- Seals a clear plastic dome to a flat aluminium deck on a floating instrument, against splashes and silt.
- The dome's flange is 408 mm across; its wall begins at about 340 mm inside.
- Twelve metal spacers with heads 14 mm across hold the flange 2 mm above the deck. They stand 192 mm from the axis, at 0, 32, 65.4 and 90 degrees and mirrored into the other quarters.
- Eight countersunk deck screws, heads 9 mm across, lie 171 mm from the axis at every 45 degrees, starting at 0. They must come out without disturbing the seal.
- Holes for a key begin 206 mm from the axis and must stay open.
- The plastic flange mustn't be strained by the seal.
- The dome is taken off now and then. Five needed a year.

Only a soft seal suits a plastic flange, so I take closed-cell EPDM foam, 3 mm thick. The spacers stop it at 2 mm: squeezed by a third, it seals while pressing only lightly on the dome.

The ring is 408 mm outside, like the flange, and clears the key holes by 2 mm. Inside it is 334 mm, so it reaches just past the dome's wall.

Each spacer gets a 15 mm hole. The deck screws get notches 11 mm wide, open to the dry side, so they can be undone with the gasket still stuck down. What seals is the band between the two. It is narrowest where a screw and a spacer share an angle: from 176.5 to 184.5 mm radius, 8 mm of unbroken foam.

A laser cuts it from sheet with no die to pay for, which suits five a year.

CAD program (CadQuery, mm):

```python
"""Dome gasket. It is notched round the deck's screws, and stays on the deck when that is lifted. It seals between these notches and the spacers."""

import math
import cadquery as cq


def polar(radius, angle):
    return radius * math.cos(math.radians(angle)), radius * math.sin(math.radians(angle))


def bolt_circle(radius, count, start=0):
    return [polar(radius, start + 360 * k / count) for k in range(count)]


def four_ways(x, y):
    return [(x, y), (-x, y), (-x, -y), (x, -y)]


HUB_SCREW_R = 171
DECK_SCREWS = bolt_circle(HUB_SCREW_R, 8)
FOAM_T = 3
FOAM_NOTCH = 11
CLAMP_D = 408
DOME_SEAL_BORE = 334
SPACER_HEAD = (14, 1.8)
DOME_SCREW_R = 192
DOME_SCREWS = bolt_circle(DOME_SCREW_R, 4) + four_ways(*polar(DOME_SCREW_R, 32))
ARCH_SCREW = (80, 174.5)

FOOT_SCREWS = four_ways(*ARCH_SCREW)
FLANGE_HOLES = DOME_SCREWS + FOOT_SCREWS

notches = (
    cq.Workplane("XY")
    .polarArray(HUB_SCREW_R - FOAM_NOTCH / 2, 0, 360, len(DECK_SCREWS))
    .slot2D(2 * FOAM_NOTCH, FOAM_NOTCH)
    .extrude(FOAM_T)
)

gasket = (
    cq.Workplane("XY")
    .circle(CLAMP_D / 2)
    .circle(DOME_SEAL_BORE / 2)
    .pushPoints(FLANGE_HOLES)
    .circle((SPACER_HEAD[0] + 1) / 2)
    .extrude(FOAM_T)
    .cut(notches)
)

result = gasket
```
